- Outermost of three concentric shafts in a robot's forearm; it takes torque from a gear wheel at the rear to a reducer at the front.
- Datum: rear face of its main bearing; plus is forward. All sizes in mm.
- Main bearing: 70 × 100 × 16, from 0 to 16.
- Wheel: bore 70, from -54 to 0, keyway 8 wide.
- Reducer's input: bore 70, from 455 to 535, keyway 8 wide in its first 35.
- Lip seals for a Ø75 shaft at 18 to 28 and 440 to 450.
- Inside runs a Ø50 tube at another speed, on two bearings of Ø58 outside and 7 wide, at -58 and 532. A snap ring 1.5 thick, right behind the rear one, holds it in the bore; the front one floats.
- The forearm's narrowest opening is Ø84.
- Peak 92 Nm, reversing; about 980 rpm.
- Grease at both ends, dry between the seals; 300 a year.

Torque hardly matters: even in the thinnest ring, Ø67 over 58, 92 Nm would give under 4 MPa. The neighbours set the diameters.

The Ø50 tube inside needs air, so the bore is 54 mm. The main bearing and both hubs want 70 mm, and the seals 75 mm. Bright 42CrMo4 tube of 76 × 54 mm covers all of this. Its middle stays as bought, and only the ends are turned and the fits ground.

At each end the bore opens to 58 mm for the inner bearings. A 59.2 mm groove behind the rear one takes its snap ring. The 75 mm step ahead of the main bearing is its shoulder, and the wheel's hub holds it from the other side. Circlip grooves at both ends keep wheel and reducer input in place.

Two keyseats take 8 × 7 × 25 mm keys, 4 mm deep, and leave 4 mm of wall under them. They are cut slightly narrower than the key, which stays pressed in when the torque reverses.

The tube is 605 mm long and passes the forearm's 84 mm opening with 4 mm all round.

The part in build123d (millimetres):

```python
"""J4 tube. z runs forward; the brief's datum, the rear face of the main bearing, is at z = 250."""

import math
from typing import NamedTuple
from build123d import *

TIGHT = 0.012
SLIP = 0.03
FLOAT = 0.01  # on a bearing's bore in its housing, H6: the outer ring slides in
KEY_GRIP = 0.03  # a keyseat is so much narrower than its key: P9
SPLINE_PLAY = 0.04
CUT = Mode.SUBTRACT


def polar(radius, angle):
    return radius * math.cos(math.radians(angle)), radius * math.sin(math.radians(angle))


class Round(NamedTuple):
    """A turned shape along z from start: steps (diameter, up to z) outside and inside, and grooves (diameter, from z, width)."""
    start: float
    outside: list
    inside: list = ()
    grooves: list = ()
    edge: float = 0.5
    bore_grooves: list = ()
    nose: float = 0  # a longer chamfer outside, at the start
    mouth: float = 0  # and in the bore, at the end

    @property
    def end(self):
        return self.outside[-1][1]

    def line(self, outer):
        """(radius, z) along the outside or the bore, with every outer corner chamfered."""
        steps = list(self.outside if outer else self.inside or [(0, self.end)])
        way, points, z = (1 if outer else -1), [], self.start
        for k, (d, to) in enumerate(steps):
            before, after = (steps[j][0] if 0 <= j < len(steps) else d - 99 * way for j in (k - 1, k + 1))
            c = self.edge * (d > 0)
            a, b = self.nose * (outer and k == 0) or c, self.mouth * (not outer and to == self.end) or c
            points += [(d / 2 - way * a, z), (d / 2, z + a)] if way * (d - before) > 2 * a > 0 else [(d / 2, z)]
            points += [(d / 2, to - b), (d / 2 - way * b, to)] if way * (d - after) > 2 * b > 0 else [(d / 2, to)]
            z = to
        return points

    def diameter(self, z, outer=True):
        return next(d for d, to in (self.outside if outer else self.inside or [(0, self.end)]) if z <= to)


J4_TUBE = Round(188, [(70 - SLIP, 250), (70 + TIGHT, 266), (75, 285), (76, 680), (75, 705), (70 - SLIP, 793)], [(58 + FLOAT, 199), (54, 780), (58 + FLOAT, 793)],
                [(67, 193.35, 2.65), (67, 785, 2.65)], bore_grooves=[(59.2, 190.4, 1.6)])
LONG_KEY = (8, 7, 25, 4)
J4_TUBE_KEYS = [(LONG_KEY, 224), (LONG_KEY, 724)]


def outline(points, plane=Plane.XY):
    """A face through corners (u, v) or (u, v, radius)."""
    if sum(p[0] * q[1] - q[0] * p[1] for p, q in zip(points, [*points[1:], points[0]])) < 0:
        points = points[::-1]
    face = Face(Wire.make_polygon([(p[0], p[1]) for p in points]))
    for u, v, radius in (p for p in points if len(p) > 2):
        face = face.fillet_2d(radius, [face.vertices().sort_by_distance((u, v, 0))[0]])
    return face.moved(plane.location)


def disc(diameter, plane=Plane.XY, at=(0, 0)):
    return Face(Wire.make_circle(diameter / 2)).moved(plane.location * Pos(*at))


def oblong(length, width, plane=Plane.XY):
    a, r = (length - width) / 2, width / 2
    edges = [Edge.make_line((-a, -r), (a, -r)), Edge.make_three_point_arc((a, -r), (a + r, 0), (a, r)),
             Edge.make_line((a, r), (-a, r)), Edge.make_three_point_arc((-a, r), (-a - r, 0), (-a, -r))]
    return Face(Wire(edges)).moved(plane.location)


def ring(bore, diameter, z0, z1, plane=Plane.XY, mode=Mode.ADD, edge=0):
    revolve_round(Round(z0, [(diameter, z1)], [(bore, z1)], edge=edge), plane, mode)


def revolve_round(shape, plane=Plane.XY, mode=Mode.ADD):
    points = list(dict.fromkeys(shape.line(True) + shape.line(False)[::-1]))
    revolve(outline(points, Plane(plane.origin, x_dir=plane.x_dir, z_dir=-plane.y_dir)), Axis(plane.origin, plane.z_dir), mode=mode)
    for diameter, z, width in shape.grooves:
        ring(diameter, shape.diameter(z) + 2, z, z + width, plane, CUT)
    for diameter, z, width in shape.bore_grooves:
        ring(shape.diameter(z, False) - 2, diameter, z, z + width, plane, CUT)


def half_tooth(module, teeth, radius, play):
    """Half the angle that an involute tooth takes up at that radius."""
    pitch, involute = module * teeth / 2, lambda a: math.tan(a) - a
    pressure = math.radians(20)
    return math.degrees((math.pi * module / 2 - play) / (2 * pitch) + involute(pressure) - involute(math.acos(min(1, pitch * math.cos(pressure) / radius))))


def tooth_gap(gear, play):
    """The gap after the tooth that stands on +x."""
    m, z = gear.module, gear.teeth
    pitch = m * z / 2
    root, foot = pitch - 1.25 * m, max(pitch - 1.25 * m, pitch * math.cos(math.radians(20)))
    left = [(r, half_tooth(m, z, r, play)) for r in (foot, pitch, pitch + 1.3 * m)]
    a, b = [polar(r, h) for r, h in left], [polar(r, 360 / z - h) for r, h in left]
    floor = [a[0], *([polar(root, left[0][1]), polar(root, 360 / z - left[0][1])] if foot > root else []), b[0]]
    edges = [Edge.make_three_point_arc(*a), Edge.make_line(a[2], b[2]), Edge.make_three_point_arc(*b), *(Edge.make_line(p, q) for p, q in zip(floor, floor[1:]))]
    return Face(Wire(edges))


def tooth_gaps(gear, play, z=0):
    gap = tooth_gap(gear, play)
    return [gap.moved(Pos(0, 0, z) * Rot(0, 0, 360 * k / gear.teeth)) for k in range(gear.teeth)]


def hob(gear, z0, z1, play):
    extrude(tooth_gaps(gear, play, z0 - 1), z1 - z0 + 2, dir=(0, 0, 1), mode=CUT)


def socket_section(spline):
    """What the broach takes out: the shaft's teeth without play, and a little longer."""
    return (disc(spline.tip + spline.module / 4) - tooth_gaps(spline, 0)).face()


def key_place(shaft, key, z):
    """The floor of a keyseat on the shaft's +x side."""
    return Plane((round(shaft.diameter(z)) / 2 - key[3], 0, z), x_dir=(0, 0, 1), z_dir=(1, 0, 0))


shaft = J4_TUBE
keys = J4_TUBE_KEYS
spline = None
socket = None

with BuildPart() as piece:
    revolve_round(shaft)
    for key, z in keys:
        extrude(oblong(key[2], key[0] - KEY_GRIP, key_place(shaft, key, z)), key[1], mode=CUT)
    if spline:
        hob(spline, *spline.shaft, SPLINE_PLAY)
    if socket:
        z0, z1 = socket.socket
        extrude(socket_section(socket).moved(Pos(0, 0, z0 - 1)), z1 - z0 + 2, dir=(0, 0, 1), mode=CUT)

result = piece.part
```
